Seven times a year a high-flying drone needs a pointed nose to close the front of its body. Taking the joint with the body and the height of the belly as datum, the body's section there is 508 mm wide, from 8 to 374 mm high, with flat sides leaning in 13° above a chine at 135 mm; the tip lies 740 mm ahead at about 95 mm. The flat front frame has 7 mm holes for M5 screws at ±150 mm, 70 mm high, and ±110 mm, 270 mm high, and a 6 mm pitot tube runs from the tip straight back through the frame at 95 mm; air presses with up to 2.2 kPa, at −60 °C.

The load is small: 2.2 kPa over a base of roughly 0.16 m² is about 350 N. What matters is a smooth hollow shape at seven a year, so I mould it rotationally in PA6. That takes one simple mould and no core, and leaves a closed body with a wall of about 4 mm.

I keep the rear wall instead of cutting it away. It stiffens the wide end and gives the fixings a flat seat. Four 7 mm holes in it take blind rivet nuts, so the screws go in from behind the frame and none shows outside. The nose stops 1 mm short of the joint, which leaves room for the nuts' heads.

Nylon shrinks more than the metal frame in the cold. Over 300 mm and 80 K the difference is about 1.4 mm, or 0.7 mm at each screw, and an M5 screw has 1 mm each way in the frame's holes. A 6.2 mm bore through tip and rear wall carries the pitot tube.

A 6 mm vent hole goes through the rear wall on the middle line, 180 mm high, where the frame behind it is open. Without it the bonded tube and the nuts close the nose, and it takes air at 1 bar up to where the outside has a quarter of that or less. Cooled by 80 K, that air still has about 0.73 bar, and the difference of at least 0.48 bar over 0.16 m² is about 7.7 kN, far more than a flat 4 mm nylon wall bears.

The model, in build123d:

```python
"""Nose cone. x = 0 is at the tip, not at the joint, and x runs forward, so the joint lies at x = -740; y runs to the left, and z is the height over the belly. Stations count aft from the tip."""

import math
from bisect import bisect
from functools import cache
from itertools import pairwise
from build123d import *

SIDE_LEAN = 13  # the flat sides of body and nacelle
DECK = 620
CHINE_DRAFT = 0.07
BODY_ROWS = [  # station, half width, belly, chine, top, depth of the shoulder, half flat of the deck, half flat of the belly
    (0, 5, 90, 95, 100, 3, 1, 1),
    (350, 140, 32, 122, 262, 88, 10, 40),
    (740, 254, 8, 135, 374, 135, 18, 110),
    (1200, 338, 0, 135, 470, 160, 25, 180),
    (1800, 408, 0, 135, 556, 178, 32, 245),
    (2570, 470, 0, 135, 612, 190, 45, 305),
    (3130, 498, 0, 135, DECK, 180, 120, 335),
    (3750, 520, 0, 135, DECK, 110, 345, 360),
    (4400, 542, 0, 135, DECK, 55, 400, 382),
    (5500, 562, 0, 135, DECK, 30, 436, 400),
    (6800, 542, 0, 146, DECK, 30, 418, 385),
    (7950, 450, 0, 165, DECK, 55, 322, 318),
    (8620, 366, 36, 165, DECK, 115, 170, 225),
    (9280, 252, 112, 174, 602, 250, 25, 130),
    (9780, 132, 232, 272, 506, 160, 10, 55),
    (10270, 5, 373, 378, 383, 3, 1, 1),
]
NOSE_JOINT = 740
CONE_WALL = 4
RIVET_NUT = (7, 10, 1, 14.5, 5.5)
NOSE_SCREWS = ((150, 70), (110, 270))
PITOT = (6, 95, 770)
NOSE_VENT = (6, 180)  # diameter and height; lets the trapped air out through the frame's opening as the drone climbs
LEAN = math.radians(SIDE_LEAN)
X = Vector(1, 0, 0)


def steps(first, last, count):
    return [first + (last - first) * k / count for k in range(count + 1)]


def faired(rows, station):
    """The sizes at a station, on fair curves that pass through the rows and never overshoot them."""
    rates = [[(v - u) / (b[0] - a[0]) for u, v in zip(a[1:], b[1:])] for a, b in pairwise(rows)]
    slopes = [rates[0], *([2 * p * q / (p + q) if p * q > 0 else 0 for p, q in zip(a, b)] for a, b in pairwise(rates)), rates[-1]]
    k = min(max(bisect([row[0] for row in rows], station) - 1, 0), len(rows) - 2)
    run = rows[k + 1][0] - rows[k][0]
    t = (station - rows[k][0]) / run
    return [(1 + 2 * t) * (1 - t) ** 2 * a + t * (1 - t) ** 2 * run * p + t * t * (3 - 2 * t) * b + t * t * (t - 1) * run * q
            for a, b, p, q in zip(rows[k][1:], rows[k + 1][1:], slopes[k], slopes[k + 1])]


def other_side(point):
    return Vector(point.X, -point.Y, point.Z)


def back(chain):
    return [edge.reversed() for edge in reversed(chain)]


def lofted(section, first, last, pitch=75):
    """A smooth solid through the sections between two stations."""
    return Solid.make_loft([section(s) for s in steps(first, last, max(round(abs(last - first) / pitch), 6))])


def side_point(station, z, inset=0):
    """On the flat left side of the body."""
    half, _, chine, *_ = faired(BODY_ROWS, station)
    return Vector(-station, half - (z - chine) * math.tan(LEAN) - inset / math.cos(LEAN), z)


def shoulder(station, inset=0):
    """Start, corner and end of the parabola from the left side to the deck."""
    *_, top, depth, flat, _ = faired(BODY_ROWS, station)
    return side_point(station, top - depth - inset * math.sin(LEAN), inset), side_point(station, top - inset, inset), Vector(-station, flat, top - inset)


def bilge(station, inset=0):
    """Start, corner and end of the parabola from the left chine to the belly."""
    half, belly, chine, *_, flat = faired(BODY_ROWS, station)
    return Vector(-station, half - inset, chine), Vector(-station, half - inset - (chine - belly - inset) * CHINE_DRAFT, belly + inset), Vector(-station, flat, belly + inset)


def arch(foot, curve):
    """From the left foot over a parabola, across the flat and down to the right foot."""
    right = [other_side(p) for p in reversed(curve)]
    middle = [Edge.make_bezier(*curve), Edge.make_line(curve[2], right[0]), Edge.make_bezier(*right)]
    return [Edge.make_line(foot, curve[0]), *middle, Edge.make_line(right[2], other_side(foot))] if foot else middle


def whole_line(station, inset=0):
    curve = bilge(station, inset)
    return Wire([*arch(curve[0], shoulder(station, inset)), *back(arch(None, curve))])


def bore(at, way, diameter, depth):
    return Solid.make_cylinder(diameter / 2, depth, Plane(at, z_dir=way))


NOSE_END = NOSE_JOINT - RIVET_NUT[2]


def both_sides(spots):
    return [(side * y, z) for y, z in spots for side in (1, -1)]


@cache
def make_nose_cone():
    with BuildPart() as part:
        add(lofted(whole_line, 0, NOSE_END, 80))
        inset, corner = CONE_WALL * 1.06, NOSE_END - CONE_WALL - 1.4
        add(lofted(lambda s: whole_line(s, inset), 2 * CONE_WALL, corner, 80), mode=Mode.SUBTRACT)
        add(Solid.make_loft([whole_line(corner, inset), whole_line(corner + 1.4, inset + 1.8)], ruled=True), mode=Mode.SUBTRACT)
        add([bore((-NOSE_END, y, z), X, RIVET_NUT[0], 2 * CONE_WALL) for y, z in both_sides(NOSE_SCREWS)] + [bore((1, 0, PITOT[1]), -X, PITOT[0] + 0.2, PITOT[2])], mode=Mode.SUBTRACT)
        add(bore((-NOSE_END, 0, NOSE_VENT[1]), X, NOSE_VENT[0], 2 * CONE_WALL), mode=Mode.SUBTRACT)
    return part.part


result = make_nose_cone()
```
